- Closes the front of a survey rover's hull against spray, and lets cooling air in.
- Datum: y from the middle, to the right as seen from in front, z from the road; its back lies on the frame's front.
- The frame is 540 mm wide. Its beams are mitred at 45 degrees, and the side walls begin 50 mm behind the front. The floor's underside is at z = 62.5.
- The deck passes over at z = 409, on 4 mm of foam.
- M5 points in the frame: y = ±176, z = 77.5 and 396.5.
- A lifting unit clamps through the panel with M6 at y = ±100, z = 130 and 344.
- M8 towing eyes: ±150, 77.5.
- Air ducts, 86 x 126 mm inside, end behind it at ±176, 318. A removable grille covers each, with a screw at z = 246 and one in the frame's upper point.
- M16 sockets at ±150, 225; one cable grommet for a 16 mm hole at 33, 360.
- 30 a year, IP44.

The lifting unit's force goes through its bolts into the frame, and this panel is only squeezed between them. So 2 mm 5052 sheet will do, cut by laser with every opening in one go.

At each side the sheet is rolled round the mitred beams with a 48 mm inside radius and runs back 50 mm to meet the side wall. That puts the seam on a flat side instead of at the corner. The top edge stops at z = 405, which leaves the 4 mm that the foam needs.

The two air windows have the ducts' full inside size, so a filter mat can be pulled out through them once the grille is off. Below each window a hole takes an M5 clinch nut for the grille's lower screw; its upper screw shares the frame's point at 396.5.

Holes over the welded frame are wide: 6.5 mm for M5, 9 for M6 and 11 for M8. The panel can then settle where the frame really is.

The part in CadQuery (millimetres):

```python
"""Front panel."""

import cadquery as cq

FRAME_CLEAR = {5: 6.5, 6: 9, 8: 11}  # in the panels that lie on the welded frame
CLINCH = {4: (5.4, 7.9, 2), 5: (6.4, 8.7, 2), 6: (8.7, 11, 4)}  # hole, body, height
BULKHEAD_HOLE = 16.5
SMALL_GROMMET_HOLE = 16
SHEET = 2
BELLY_T = 2.5
FOAM_T, FOAM_WIPE = 6, 2  # the foam at the top corners, and how far the deck squeezes it
TUBE = 25
BEAM = 50
FRAME_Y, FRAME_LOW, FRAME_TOP = 270, 65, 409
RAIL_ZS = (FRAME_LOW + TUBE / 2, FRAME_TOP - TUBE / 2)
UPRIGHT_HOLES = (130, 237, 344)
LIFT_BOLT_Y = 100
TOW_Y = 150
HULL_LOW = FRAME_LOW - BELLY_T
HULL_R = 50
LOUVRE_Y = 176
LOUVRE_Z = 318
LOUVRE_SCREW_ZS = (246, RAIL_ZS[1])
HOOD_SIZE = (86, 126, 36)
END_TOP = FRAME_TOP + FOAM_WIPE - FOAM_T  # the deck laps over the end panels
BULKHEAD_AT = (150, 225)  # (y, z) on the end panels
LIFT_CABLE_AT = (33, 360)
SIDES = (-1, 1)


def rounded_block(x, y, radius):
    """A block from the flange ends to x, as high as the panel, with its front corners rounded."""
    return (
        cq.Workplane("XY", origin=(-BEAM, 0, HULL_LOW))
        .box(BEAM + x, 2 * y, END_TOP - HULL_LOW, centered=(False, True, False))
        .edges("|Z and >X")
        .fillet(radius)
    )


def mirrored(at):
    return [(s * at[0], at[1]) for s in SIDES]


END_SCREWS = [(s * LOUVRE_Y, z) for z in RAIL_ZS for s in SIDES]  # the upper two also hold the louvre plates
LOUVRE_NUTS = [(s * LOUVRE_Y, LOUVRE_SCREW_ZS[0]) for s in SIDES]
LIFT_BOLTS = [(s * LIFT_BOLT_Y, z) for s in SIDES for z in UPRIGHT_HOLES[::2]]

panel = rounded_block(SHEET, FRAME_Y + SHEET, HULL_R).cut(rounded_block(0, FRAME_Y, HULL_R - SHEET))

windows = (  # the filter mats go in by these windows
    cq.Workplane("YZ")
    .pushPoints(mirrored((LOUVRE_Y, LOUVRE_Z)))
    .rect(*HOOD_SIZE[:2])
    .extrude(SHEET)
    .edges("|X")
    .fillet(4)
)
panel = panel.cut(windows)

holes = [
    (END_SCREWS, FRAME_CLEAR[5]),
    (LIFT_BOLTS, FRAME_CLEAR[6]),
    (mirrored((TOW_Y, RAIL_ZS[0])), FRAME_CLEAR[8]),
    (mirrored(BULKHEAD_AT), BULKHEAD_HOLE),
    (LOUVRE_NUTS, CLINCH[5][0]),
    ([LIFT_CABLE_AT], SMALL_GROMMET_HOLE),
]
for points, d in holes:
    panel = panel.cut(cq.Workplane("YZ").pushPoints(points).circle(d / 2).extrude(SHEET))

result = panel
```
